In our survey UAV a cross wall parts the camera bay from the equipment hold and carries the rear end of the battery tray. Heights are from the floor's top, widths from the centre plane.

The wall stands between side frames whose inner faces are 73.6 mm out. The left frame is open for a hatch from 11 to 141 mm high; the right one is a truss, open where the wall meets it from 3 to about 124 mm. The deck's inside is at 176 mm, with a 6 × 6 mm strip under its middle. The floor offers one 20 × 3 mm slot at the centre; two rails, 3 mm thick and 10 mm high, run along it 55 to 58 mm out. The tray is 3 mm thick, its underside at 99 mm, with 20 mm tabs at ±30 mm. A hard landing loads this end with 60 N.

Battery plugs and fuses stick to the front, 12 to 62 mm left and 106 to 141 mm high. Cables cross 62 to 65 mm right at 125 to 133 mm, and near the centre at 154 to 157 mm; an 8 mm fuel tube crosses 30 mm right at 145 mm. Strapped equipment must not creep onto the camera. Twenty a year.

This is a flat wall with many slots, so I cut it by laser from 3 mm birch plywood and varnish it. Tabs and notches place it on floor, rails, tray and deck strip without a jig.

I keep material only where something needs it. A fence 27 mm high stays across the floor to stop equipment sliding forward; three slots lighten it. Above the fence a 64 mm high opening runs out through the left edge, where the hatch leaves no frame to bond to anyway. A 12 mm column on the right joins fence and upper part.

The band from 91 to 143 mm stays solid on the left, apart from the tray's slot. It carries the tray, the plugs and the fuses. On the right a window from 110 to 163 mm passes the fuel tube and the cables along the wall, and its upper part continues to the left for the battery wires.

The model, in FreeCAD:

```python
"""Hold former. The hold's front wall, open toward the hatch over the camera. It carries the battery tray's rear end, and the packs' plugs and fuses.

X runs to the left from the centre plane, Y up from a line 85 mm above the floor's top; z = 0 is the rear face."""

import math
import FreeCAD as App
import Part
from FreeCAD import Vector

SIDES = (1, -1)  # left, right
PLY = 3
HEAVY_PLY = 6
GLUE = 0.1
BEDDING = 0.15
NOSE_Y = 156
STERN_Y = 1810
HALF_WIDTH = ((NOSE_Y, 50, 0), (470, 90, 10), (730, 90, 20), (STERN_Y, 16, 0))
DECK = ((NOSE_Y, 68, 0), (428, 98, 14), (474, 93, 24), (690, 93, 40), (STERN_Y, 44, 0))
CORNER = 11  # the tightest that the tail cone's plywood bends
DRAFT = 1.5  # deck and belly lean away from the seam, so that each half leaves its tool
SHELL = 0.9
HOLD_Y = 376
FLOOR_Z = -88
FLOOR_HALF = (58, 74)
RAIL_H = 10
TAB = 20
BATTERY_TRAY_Z = 14
TRAY_TABS_X = (-30, 30)
STRIP_DEPTH = 6
WING_Z = 94
HOLD_FENCE_Z, HOLD_WINDOW_Z = -58, (58, 78)
LEAN = math.tan(math.radians(DRAFT))
FLOOR_TOP = FLOOR_Z + PLY
WALL_SLOPE = (HALF_WIDTH[1][1] - HALF_WIDTH[0][1]) / (HALF_WIDTH[1][0] - NOSE_Y)


def eased(rows, y):
    """The size at y on straight lines whose corners are eased."""
    slope = (rows[1][1] - rows[0][1]) / (rows[1][0] - rows[0][0])
    size = rows[0][1] + slope * (y - rows[0][0])
    for (at, here, ease), (to, there, _) in zip(rows[1:], rows[2:]):
        turn = (there - here) / (to - at) - slope
        slope += turn
        size += turn * (y - at if y > at + ease else max(y - at + ease, 0) ** 2 / (4 * ease))
    return size


def plate(points, rounded=(), radius=0):
    """A plate with these corners, some of them rounded."""
    outline = Part.makePolygon([Vector(u, v, 0) for u, v in points + points[:1]])
    solid = Part.Face(outline).extrude(Vector(0, 0, PLY))
    if not rounded:
        return solid
    middles = [Vector(u, v, PLY / 2) for u, v in rounded]
    edges = [e for e in solid.Edges if any(e.CenterOfMass.distanceToPoint(m) < 0.001 for m in middles)]
    return solid.makeFillet(radius, edges)


def window(u0, u1, v0, v1):
    """A rectangular block between these edges."""
    return Part.makeBox(u1 - u0, v1 - v0, PLY, Vector(u0, v0, 0))


def slot(u0, u1, v0, v1):
    """A slot for a tab between these edges, with room for the glue."""
    return window(min(u0, u1) - GLUE, max(u0, u1) + GLUE, min(v0, v1) - GLUE, max(v0, v1) + GLUE)


def round_slot(x, y, length, width):
    """A slot with round ends, centred on x, y."""
    r = width / 2
    a = length / 2 - r
    wire = Part.Wire([
        Part.LineSegment(Vector(x - a, y - r, 0), Vector(x + a, y - r, 0)).toShape(),
        Part.Arc(Vector(x + a, y - r, 0), Vector(x + a + r, y, 0), Vector(x + a, y + r, 0)).toShape(),
        Part.LineSegment(Vector(x + a, y + r, 0), Vector(x - a, y + r, 0)).toShape(),
        Part.Arc(Vector(x - a, y + r, 0), Vector(x - a - r, y, 0), Vector(x - a, y - r, 0)).toShape(),
    ])
    return Part.Face(wire).extrude(Vector(0, 0, PLY))


def former(y):
    """A former inside the skin, from the deck down to the floor."""
    inset = SHELL + BEDDING
    # the hull widens toward the rear, so the front face sets the size
    half, top = eased(HALF_WIDTH, y - PLY) - inset, eased(DECK, y - PLY) - inset
    shoulders = [(side * half, top - LEAN * half) for side in SIDES]
    points = [(-half, FLOOR_Z), (half, FLOOR_Z), shoulders[0], (0, top), shoulders[1]]
    return plate(points, shoulders, CORNER - inset)


def under_deck(y, x):
    """Where the edge of an upright plate that reaches out to x meets the deck."""
    return eased(DECK, y) - (SHELL + LEAN * x + GLUE / 2)


half = eased(HALF_WIDTH, HOLD_Y - PLY) - (SHELL + GLUE + PLY) * math.hypot(1, WALL_SLOPE) - GLUE / 2
body = former(HOLD_Y).common(window(-half, half, FLOOR_TOP, WING_Z))
body = body.fuse(window(-TAB / 2, TAB / 2, FLOOR_Z, FLOOR_TOP)).removeSplitter()

cuts = [slot(-HEAVY_PLY / 2, HEAVY_PLY / 2, under_deck(HOLD_Y - PLY, HEAVY_PLY / 2) - STRIP_DEPTH, WING_Z)]
for side in SIDES:
    cuts.append(slot(side * (FLOOR_HALF[0] - PLY), side * FLOOR_HALF[0], FLOOR_Z, FLOOR_TOP + RAIL_H))

# the opening for the hold, through the left edge
right, low, high = 12 - half, HOLD_FENCE_Z, BATTERY_TRAY_Z - 8
cuts.append(plate([(right, low), (2 * half, low), (2 * half, high), (right, high)], [(right, low), (right, high)], 8))

for x in (-34, 0, 34):
    cuts.append(round_slot(x, (FLOOR_TOP + HOLD_FENCE_Z) / 2, 26, 13))

# the L-shaped window above the battery tray
right, left = 7 - half, half - 12
low, (step, high) = BATTERY_TRAY_Z + PLY + 8, HOLD_WINDOW_Z
points = [(right, low), (0, low), (0, step), (left, step), (left, high), (right, high)]
cuts.append(plate(points, points[:2] + points[3:], 6))

for x in TRAY_TABS_X:
    cuts.append(slot(x - TAB / 2, x + TAB / 2, BATTERY_TRAY_Z, BATTERY_TRAY_Z + PLY))

for tool in cuts:
    body = body.cut(tool)

result = body.removeSplitter()
Part.show(result)
```
